In a robot wheel's gearbox, a stepped planet gear turns at about 320 rpm on a pin that stands out from a fixed steel carrier. Distances run forward from the carrier's front face. The carrier is 11 mm thick behind it, with an 8 mm reamed hole chamfered 0.5 mm at the back. The gear's bore runs from 0.2 to 18 mm and holds two 8 × 12 × 8 mm needle bearings without inner rings. A 1 mm thrust washer at 18.2 mm must stay on and keep the gear in place.

A spinning hub lies at 22 mm, and a turning cover 3 mm behind the carrier. At peak torque the gear pushes sideways with 770 N at 7 mm and 310 N at 17.5 mm. It runs in grease; 1,200 are needed a year.

With no inner rings, the needles roll on the pin itself, so its surface must be hard and ground. I use 16MnCr5, turned from bar, case hardened and ground to 8 mm. The core stays tough for bending: 770 × 7 + 310 × 17.5 = 10.8 N m at the carrier's face, or about 215 MPa.

The rear part is 0.03 mm larger and presses into the carrier. An 11 mm head, 1.5 mm thick, stops it at the right depth and leaves 1.5 mm to the cover. The chamfered hole clears the corner under the head.

A circlip groove, 7.6 mm across and 0.9 mm wide, lies just ahead of the washer. The pin ends at 21 mm, 1 mm short of the spinning hub, with a chamfer to lead the bearings on.

The model, in OpenSCAD:

```openscad
// Planet pin. Pressed into the carrier up to its head. The needles run on it. The carrier's front face lies on z = 36, and forward is toward -z.

$fn = 96;

PINION_Z0 = 18;
WASHER_T = 1;
WASHER_PLAY = 0.2;
NEEDLE_BEARING_BORE = 8;
PIN_D = NEEDLE_BEARING_BORE;
CARRIER_Z0 = 36;
CARRIER_Z1 = 47;
PRESS = 0.015;

WASHER_Z = PINION_Z0 - WASHER_PLAY - WASHER_T;
PLANET_CLIP_Z = WASHER_Z - 0.8;
PLANET_CLIP_GROOVE = [3.8, PLANET_CLIP_Z, PLANET_CLIP_Z + 0.9];

HEAD_R = 5.5;
HEAD_T = 1.5;
CHAMFER = 0.3;

module groove(r, z0, z1) {
    translate([r, z0]) square([2, z1 - z0]);
}

module pin_section() {
    r = PIN_D / 2;
    tip = PLANET_CLIP_Z - 1;
    top = CARRIER_Z1 + HEAD_T;
    polygon([
        [0, tip],
        [r - CHAMFER, tip],
        [r, tip + CHAMFER],
        [r, CARRIER_Z0],
        [r + PRESS, CARRIER_Z0 + 0.5],
        [r + PRESS, CARRIER_Z1],
        [HEAD_R, CARRIER_Z1],
        [HEAD_R, top - CHAMFER],
        [HEAD_R - CHAMFER, top],
        [0, top]
    ]);
}

module pin() {
    rotate_extrude()
        difference() {
            pin_section();
            groove(PLANET_CLIP_GROOVE[0], PLANET_CLIP_GROOVE[1], PLANET_CLIP_GROOVE[2]);
        }
}

pin();
```
